A supply lead enters a robot's foot from the side, and someone will pull on it. This small part must hold the jacket, so that neither pull nor twist reaches the plugs inside.

Heights count up from the foot's underside, which stands flat on another part. The lead is 10 mm thick and lies at 10 mm, in a round way of 10.2 mm. Under it the foot has a pocket, open below, 28 mm wide across the lead and 9.5 mm high, with corners of 3.2 mm radius. Along the lead there are 9.5 mm from the pocket's end wall to the foot's bore, where it is open. In the pocket's roof are two M3 threads, 9.5 mm either side of the lead and 4.5 mm from the end wall, for 6 mm of screw. Nothing may stand out below. Jackets vary a little. We build 50 a year.

A saddle that presses the lead up into its way needs only one piece and two screws. At 50 a year no mould pays, so it is sintered in PA12, which is tough and kind to the jacket.

The block is 27 × 8 × 6 mm and closes against the pocket's roof. A groove of 5.1 mm radius runs across it, set so that only 9.0 mm of height remains for the 10 mm lead. That squeezes the jacket by a tenth, which is firm, and the solid stop at the roof keeps anyone from crushing it. Square edges at the groove's two ends would bite into the jacket when the lead is pulled, so they are rounded by 1 mm. Of the block's 8 mm, 6 mm then grip with the full squeeze. Under the groove 2.6 mm of nylon remain, and 1.6 mm at its rounded ends.

Two M3 × 12 screws pass through 3.4 mm holes and enter by 6 mm. Their heads end 0.5 mm inside the foot's underside. The corners are rounded by 3 mm to suit the pocket. How hard a pull it stands is to be tested.

The model, in CadQuery:

```python
"""Lead clamp."""

import cadquery as cq

CLEAR = {2: 2.4, 2.5: 2.9, 3: 3.4, 4: 4.5, 5: 5.5, 6: 6.6, 8: 9}
GROMMET_Z = 10
LEAD_WAY = 10.2
LEAD_CLAMP, LEAD_CLAMP_R, LEAD_CLAMP_TOP, LEAD_SQUEEZE = (8, 27, 6), 43, 9.5, 1.2  # a saddle on the lead's jacket
LEAD_CLAMP_SCREW = (3, 12, 9.5)  # thread, length, place beside the lead


def make_lead_clamp():
    """In the foot's frame: z = 0 is its underside, x = 0 the axis of its bore, and the lead runs along x. It squeezes the lead into its way, so that no pull or twist reaches the plugs inside."""
    length, width, height = LEAD_CLAMP
    groove = (
        cq.Workplane("YZ", origin=(-LEAD_CLAMP_R, 0, GROMMET_Z + LEAD_SQUEEZE))
        .circle(LEAD_WAY / 2)
        .extrude(length, both=True)
    )
    return (
        cq.Workplane("XY", origin=(-LEAD_CLAMP_R, 0, LEAD_CLAMP_TOP))
        .box(length, width, height, centered=(True, True, False))
        .translate((0, 0, -height))
        .edges("|Z")
        .fillet(3)
        .cut(groove)
        .faces("<X or >X")
        .edges("%CIRCLE")
        .fillet(1)  # the groove's ends, which would bite into the jacket
        .copyWorkplane(cq.Workplane("XY", origin=(-LEAD_CLAMP_R, 0, LEAD_CLAMP_TOP)))
        .pushPoints([(0, side * LEAD_CLAMP_SCREW[2]) for side in (-1, 1)])
        .hole(CLEAR[LEAD_CLAMP_SCREW[0]])
    )


result = make_lead_clamp()
```
